The first link of a jib arm holds its elbow pin between two plates. This is the upper one.

Datum: the pin's axis, with z up from the link's top face.
- The link ends in a steel plate, 100 mm wide, with its face 36.5 mm from the axis and its top edge at z = 20.
- The pin's head is 37.96 mm across, from z = −6 to 20. It is put in from above and must slide in freely.
- A knuckle with a 32.5 mm lobe turns round the pin; its top is at z = −1.
- The pin pushes level with up to 17 kN, in any direction.
- The hole must line up with that of the lower plate, 100 mm below.
- Indoor use; 60 a year.

The force is level and the end plate is close, so a stubby flat plate does the job. It is cut by laser from 20 mm S355 and welded by its butt end, flush with the end plate's top edge.

Its nose has the lobe's 32.5 mm radius, which leaves 13.5 mm of steel round the 38 mm bore: 17,000 / (27 × 20) = 31 MPa. A sideways push bends the root with 17,000 × 36.5 = 620 N·m, or 44 MPa over the 65 × 20 section. That is modest for a weld. But a square end cannot be welded over its full section: flush on top, it leaves no corner for a fillet, and a fillet underneath would foul the knuckle, which turns 1 mm below the plate and 4 mm from the end plate. So the root's upper and lower edges are each bevelled 8 mm at 45° after cutting, then welded full and ground flush underneath. Those two seams then carry the sideways push at 620,000 / (16 × 65² / 6) = 55 MPa, which is still modest.

Welding pulls the plates out of line. The laser therefore cuts only a small pilot hole, and the bore is finished after welding, in one set-up with the lower plate's 30 mm bore. The model still has the finished bore, not the pilot hole. A 0.5 mm chamfer at the top leads the pin in. The bore is masked when the link is coated.

CAD program (OpenSCAD, mm):

```openscad
// Short upper fork.

$fn = 96;

LOBE_R = 32.5;
PAD_FACE = LOBE_R + 1;
STOP_PAD_T = 3;
LINK_END = PAD_FACE + STOP_PAD_T;
FORK_T = 20;
PIVOT_HEAD = 38;
ROOT_BEVEL = 8;  // at 45 degrees, above and below: welded full, and ground flush underneath
eps = 0.01;

// The bore takes the pin's head, with a small chamfer at the top.
module bore() {
    rotate_extrude()
        polygon([
            [0, -eps],
            [PIVOT_HEAD / 2, -eps],
            [PIVOT_HEAD / 2, FORK_T - 0.5],
            [(PIVOT_HEAD + 1) / 2, FORK_T],
            [(PIVOT_HEAD + 1) / 2, FORK_T + eps],
            [0, FORK_T + eps]
        ]);
}

// A fork plate round its pin.
module fork(length) {
    difference() {
        linear_extrude(height = FORK_T)
            union() {
                circle(r = LOBE_R);
                translate([0, -LOBE_R])
                    square([length, 2 * LOBE_R]);
            }
        bore();
    }
}

// Cuts the bevel along the root's lower edge.
module root_bevel(length) {
    rotate([90, 0, 0])
        linear_extrude(height = 2 * (LOBE_R + 1), center = true)
            polygon([
                [length - ROOT_BEVEL - eps, -eps],
                [length + eps, -eps],
                [length + eps, ROOT_BEVEL + eps]
            ]);
}

difference() {
    fork(LINK_END);
    // the root's two long edges
    root_bevel(LINK_END);
    translate([0, 0, FORK_T])
        mirror([0, 0, 1])
            root_bevel(LINK_END);
}
```
